This part holds a control servo in a drone's left wing, behind a 60 × 47 mm opening in the 0.3 mm lower skin. From a datum on that skin's outer face, where the servo arm's plane crosses the hinge line, the opening starts 11 mm inboard and 11 mm forward and has 4 mm corner radii. The servo's output axis is 42 mm forward and 5.8 mm up; its 30 × 30 × 10 mm case starts 3.5 mm outboard and 19.5 mm forward, with 1.5 mm lugs drilled 18.5 mm outboard, at 16.8 and 52.2 mm forward. A 4 × 22 × 10 mm plug must be stowed beside it, and a cover takes 2.2 mm tapping screws 7.3 mm inboard, 28 forward, and 45.3 outboard, 38 forward. Foam leaves 11.5 mm of height, and 3.5 mm beyond the opening. A stalled servo gives 0.55 N m on a 14 mm arm. Eighty are needed a year; the servo must come out from below.

The skin cannot take screws, and a stalled servo pushes its rod with 0.55 / 0.014 = 39 N. A printed PA12 frame spreads that over a 66 × 53 mm flange, 0.85 mm thick, glued inside the skin round the opening. The flange laps the edge by 3 mm, within the foam's clearance.

Walls 1 mm thick stand on three sides of the case with 0.3 mm of play, and the middle is open so that the servo goes in from below. Its lugs bear upward on two blocks with 1.8 mm pilots. They are 35.4 mm apart, so stall torque pulls on one screw with about 16 N.

The plug stands on edge in its own pocket beside the case, with notches for the leads at both ends. Its roof ends just under the 11.5 mm limit. Two 5 mm posts take the cover's screws. Printing forms all these seats at once, with no mould.

CAD program (CadQuery, mm):

```python
"""Left servo frame."""

import cadquery as cq

SKIN = {1: 0.4, -1: 0.3}
SHELL = 0.85
SLIP = 0.3
SEAT = 0.15
TAPPING_PILOT = 1.8
POST_D = 5
WING_SERVO = dict(case=(3.5, 33.5, -22.5, 7.5), y=42, z=5.8)
LUG_X, LUG_YS, LUG_T = 18.5, (-25.2, 10.2), 1.5
BAY = (-11, 49, 11, 58)  # the opening under a wing servo: x0, x1, y0, y1
BAY_R, BAY_FLANGE, BAY_FLOOR = 4, 3, SKIN[-1] + 0.18
COVER_SCREWS = [(-7.3, 28), (45.3, 38)]
SERVO_PLUG, SERVO_PLUG_SPOT = (4, 22, 10), (39, 40)  # a JR plug in its socket, 2.54 pitch; on edge beside each wing servo


def block(x0, x1, y0, y1, z0, z1):
    return cq.Workplane("XY", origin=(x0, y0, z0)).box(x1 - x0, y1 - y0, z1 - z0, centered=False)


def make_servo_frame():
    x0, x1, y0, y1 = WING_SERVO["case"]
    servo_y = WING_SERVO["y"]
    y0, y1, floor, seat = y0 + servo_y - SLIP, y1 + servo_y + SLIP, BAY_FLOOR, WING_SERVO["z"] + LUG_T / 2
    plug_w, plug_l = (size / 2 + SLIP for size in SERVO_PLUG[:2])
    plug_top = floor + SERVO_PLUG[2] + SEAT
    plug_x, plug_y = SERVO_PLUG_SPOT

    frame = (
        cq.Workplane("XY", origin=((BAY[0] + BAY[1]) / 2, (BAY[2] + BAY[3]) / 2, floor))
        .rect(BAY[1] - BAY[0] + 2 * BAY_FLANGE, BAY[3] - BAY[2] + 2 * BAY_FLANGE)
        .extrude(SHELL)
        .edges("|Z")
        .fillet(BAY_R + BAY_FLANGE)
    )
    frame = frame.union(block(x0 - 1, x1 + SLIP + 1, y0 - 1, y1 + 1, floor, seat))
    for y in LUG_YS:
        frame = frame.union(block(LUG_X - 4.5, LUG_X + 4.5, servo_y + y - 3.8, servo_y + y + 3.8, floor, seat + 4.4))
    posts = cq.Workplane("XY", origin=(0, 0, floor)).pushPoints(COVER_SCREWS).circle(POST_D / 2).extrude(6.5)
    frame = frame.union(posts)
    frame = frame.union(
        block(
            plug_x - plug_w - SHELL, plug_x + plug_w + SHELL,
            plug_y - plug_l - SHELL, plug_y + plug_l + SHELL,
            floor, plug_top + SHELL,
        )
    )

    frame = (
        frame
        .cut(block(plug_x - plug_w, plug_x + plug_w, plug_y - plug_l, plug_y + plug_l, 0, plug_top))
        .cut(block(plug_x - plug_w, plug_x + plug_w, y0 + 3, BAY[3] - 1, 0, plug_top - 1))  # the leads at both its ends
        .cut(block(x1, plug_x, y0 + 3, y0 + 8, 0, 20))
        .cut(block(-4, x1 + SLIP, y0, y1, 0, 20))
        .cut(block(-4, x0, y0 + 8, y1 + 4, 0, 20))
        .cut(block(LUG_X - 3.4, LUG_X + 3.4, servo_y + LUG_YS[0] - 2.8, servo_y + LUG_YS[1] + 2.8, 0, seat))
    )
    screws = [(LUG_X, servo_y + y) for y in LUG_YS] + COVER_SCREWS
    return frame.cut(cq.Workplane("XY").pushPoints(screws).circle(TAPPING_PILOT / 2).extrude(20))


servo_frame = make_servo_frame()

result = servo_frame.mirror("YZ")
```
